In an underwater launcher, a spring drives this part 80 mm forward to push out a small projectile. There are two per vehicle, two a year.

Count from the middle of its front face when cocked, y aft.
- It runs in a square channel of 17.2 mm and must stop where that becomes a round 16.6 mm barrel.
- A 15 mm coil spring pushes from behind with 28 N.
- A steel latch plate, 3.04 mm thick, is centred at y 10. Its foot stands 4.8 mm above the axis and takes hold at one upper corner only. It must ride up by itself during cocking.
- A 4 mm spring pin, pulled by hand, sticks out through a 6 mm side slot at axis height that ends at y 12.
- A disc magnet, 6 × 3 mm, holds the projectile in front.

The channel floods and may hold grit.

A square block stops at a round barrel without any extra part: its corners measure 23 mm across, the barrel 16.6 mm. I mill it from acetal, which slides well in water and doesn't swell much. It is 16.4 mm square, 0.4 mm clear on each side for water and grit, and 25 mm long to run straight.

A notch across the top, 4 × 4 mm, takes the latch. Its rear flank lies at y 11.5, against the back of the plate. The latch overlaps it by 3.4 mm in height.

The rear upper edge is cut to a ramp 7.5 mm long and 4.3 mm deep. It starts 3.9 mm above the axis, below the latch's foot, so cocking lifts the latch.

The pin's 4 mm hole crosses at y 8. That leaves 2 mm of slot for pulling past the latch and 2.2 mm of acetal under the notch. The magnet presses into a 5.9 mm seat in the front face.

The model, in build123d:

```python
"""Slider."""

from build123d import *

BARREL_L = 70
COCKING_Y = 8
COCKING_D = 4
MAGNET = (6, 3)
MAGNET_SEAT = 5.9
SLIDER, SLIDER_L, STROKE, NOTCH, RAMP = 16.4, 25, 80, (4, 4), (7.5, 4.3)
LATCH_Y = 160
LATCH_T = 3.04


def outline(corners):
    """A flat face through corners (x, y) or (x, y, radius)."""
    with BuildSketch() as face:
        Polygon(*[corner[:2] for corner in corners], align=None)
        for x, y, *radius in corners:
            if any(radius):
                fillet(face.vertices().sort_by_distance((x, y, 0))[0], radius[0])
    return face.sketch


def holes(spots, diameter, on=Plane.XY, depth=None):
    """Right through, or to a depth below the plane."""
    with Locations(on), Locations(*spots):
        if depth:
            Cylinder(diameter / 2, depth, align=(Align.CENTER, Align.CENTER, Align.MAX), mode=Mode.SUBTRACT)
        else:
            Hole(diameter / 2)


def slab(width, length, radius, z0, z1, at=(0, 0), mode=Mode.ADD):
    with BuildSketch(Plane.XY.offset(z0)) as face, Locations(at):
        RectangleRounded(width, length, radius) if radius else Rectangle(width, length)
    extrude(face.sketch, z1 - z0, mode=mode)


NOTCH_Y = LATCH_Y - BARREL_L - STROKE + LATCH_T / 2 - NOTCH[0] / 2

half = SLIDER / 2
with BuildPart() as slider:  # its corners stop at the round barrel; its ramp lifts the latch as it is cocked
    extrude(Plane.YZ * outline([(0, -half), (SLIDER_L, -half), (SLIDER_L, half - RAMP[1]), (SLIDER_L - RAMP[0], half), (0, half)]), half, both=True)
    slab(SLIDER, NOTCH[0], 0, half - NOTCH[1], half, at=(0, NOTCH_Y), mode=Mode.SUBTRACT)
    holes([(COCKING_Y, 0)], COCKING_D, Plane.YZ)
    holes([(0, 0)], MAGNET_SEAT, Plane.XZ, MAGNET[1])

result = slider.part
```
